Two power transistors, or two diodes in the same package, must be pressed onto a heat sink with 300 N each by a single M4 screw with a 9 mm washer, and held in place beforehand while they are soldered. From the screw's axis and the sink's face, the transistors, 15.9 × 21 × 5 mm, are centred at ±16.5 mm with their tops 6.5 mm up, on ceramic pads 1.5 mm thick that leave 8 mm between them; on each, three legs spanning 12.1 mm leave one short side, all the same way, and turn up 14.5 mm from its centre. The transistors carry up to 850 V and reach about 110 °C, the screw is earthed, a circuit board lies 15 mm above the sink, with a 10 mm hole over the screw, an insulating film 0.25 mm thick lies on the pads round the transistors and covers the sink between the pads, with an 8.3 mm hole round the screw, and the next part of this kind is 58.5 mm away; 500,000 are needed a year.

Pressing and insulating at 110 °C points to one stiff plastic cap: PPS with 40% glass, injection moulded.

The cap is 53.9 × 26 mm with a 4 mm top. Two pockets hold the transistors with 0.3 mm of play, and 13 mm notches let the legs out. The skirt ends 0.5 mm above the pads, so all the force goes through the transistors. It also stiffens the top: at the washer's edge the moment is 300 N × 12 mm = 3600 N mm on a section of about 81 mm³, or some 45 MPa, modest for this material.

A sleeve 7.4 mm across surrounds the screw and reaches down between the pads to 0.5 mm above the sink, so no transistor faces bare earthed metal there. The space around the sleeve is cored out, which leaves walls of about 2.2 mm between it and the pockets. Most walls have 1° of draft, and the inner corners are rounded. At the pockets' ceilings the rounds need room of their own: they have a radius of 0.6 mm where the draft leaves only 0.22 mm of play, so under a plain ceiling a square-edged transistor catches on them about 0.13 mm short of it and is pressed at its edges. Each pocket is therefore cut 0.6 mm deeper round a flat land of 14 × 19 mm, which alone presses on the transistor. This groove leaves 3.4 mm of the top, and at its inner side the moment is 300 N × 8.2 mm = 2460 N mm on a section of about 77 mm³, or some 32 MPa, less than at the washer.

CAD program (build123d, mm):

```python
"""Device clamp. A cap that holds two semiconductors in its pockets and presses them down. Its sleeve insulates the screw, down between their pads. z = 0 is the semiconductors' tops, 6.5 above the sink's face, and +z points away from the sink."""

from build123d import *

MOULD_R, CLAMP_R = 0.6, 1.5  # inside corners of the mouldings
CLEAR = {3: 3.4, 4: 4.5, 5: 5.5, 8: 9}  # clearance holes by thread
PAIR_DX = 16.5
DEVICE_W = 15.9
DEVICE_L = 21
DEVICE_T = 5
LEG_OUT = 14.5
CERAMIC_T = 1.5
CLAMP_WALL = 2.2
CLAMP_T = 4
CLAMP_SLEEVE = 7.4
CLAMP_NOTCH = 13
CLAMP_LAND, CLAMP_LIFT, CLAMP_PLAY = 1, 0.5, 0.3  # straight at the parting line, clear of pads and sink, and round each device
CLAMP_SKIRT, CLAMP_POCKET = DEVICE_T - CLAMP_LIFT, (DEVICE_W + 2 * CLAMP_PLAY, DEVICE_L + 2 * CLAMP_PLAY)
CLAMP_SEAT = (14, 19)  # the land that presses on each device; the groove round it keeps the pocket's rounds off the device's edges
STAND = (Align.CENTER, Align.MIN)
CUT = Mode.SUBTRACT


def clamp_hollow():
    """A pocket for each device with the notch that its legs pass, and the room round the sleeve."""
    rim = Plane.XY.offset(-CLAMP_SKIRT)
    with BuildPart() as hollow:
        with BuildSketch(rim):
            Rectangle(2 * (PAIR_DX - CLAMP_WALL) - CLAMP_POCKET[0], CLAMP_POCKET[1])
        extrude(amount=CLAMP_SKIRT, taper=1)
        with BuildSketch(rim):
            with GridLocations(2 * PAIR_DX, 0, 2, 1):
                Rectangle(*CLAMP_POCKET)
        extrude(amount=CLAMP_SKIRT + MOULD_R, taper=1)
        fillet(hollow.edges().filter_by_position(Axis.Z, 1 - CLAMP_SKIRT, 1), MOULD_R)
        with BuildSketch():
            with GridLocations(2 * PAIR_DX, 0, 2, 1):
                RectangleRounded(*CLAMP_SEAT, MOULD_R)
        extrude(amount=2 * MOULD_R, mode=CUT)  # leaves the lands standing in the clamp
        fillet(hollow.edges().filter_by(GeomType.CIRCLE).group_by(Axis.Z)[-1], MOULD_R / 2)  # the lands' roots
        with BuildSketch(Plane.XZ) as notches:
            with Locations([(s * PAIR_DX, -CLAMP_SKIRT) for s in (-1, 1)]):
                Trapezoid(CLAMP_NOTCH, CLAMP_SKIRT - 1, 88, align=STAND)
            fillet(notches.vertices().group_by(Axis.Y)[-1], MOULD_R)
        extrude(amount=LEG_OUT)
    return hollow.part


hollow = clamp_hollow()
with BuildPart() as clamp:
    with BuildSketch(Plane.XY.offset(-CLAMP_SKIRT)):
        RectangleRounded(CLAMP_POCKET[0] + 2 * (PAIR_DX + CLAMP_WALL), CLAMP_POCKET[1] + 2 * CLAMP_WALL, MOULD_R + CLAMP_WALL)
    extrude(amount=CLAMP_LAND)
    extrude(clamp.faces().sort_by(Axis.Z)[-1], amount=CLAMP_SKIRT + CLAMP_T - CLAMP_LAND, taper=1)
    fillet(clamp.edges().group_by(Axis.Z)[-1], CLAMP_WALL)
    add(hollow, mode=CUT)
    with BuildSketch():
        Circle(CLAMP_SLEEVE / 2)
    extrude(amount=-CLAMP_SKIRT - CERAMIC_T, taper=1)
    fillet(clamp.edges(Select.LAST).filter_by(GeomType.CIRCLE).group_by(Axis.Z)[-1], CLAMP_R)
    Hole(CLEAR[4] / 2)

result = clamp.part
```
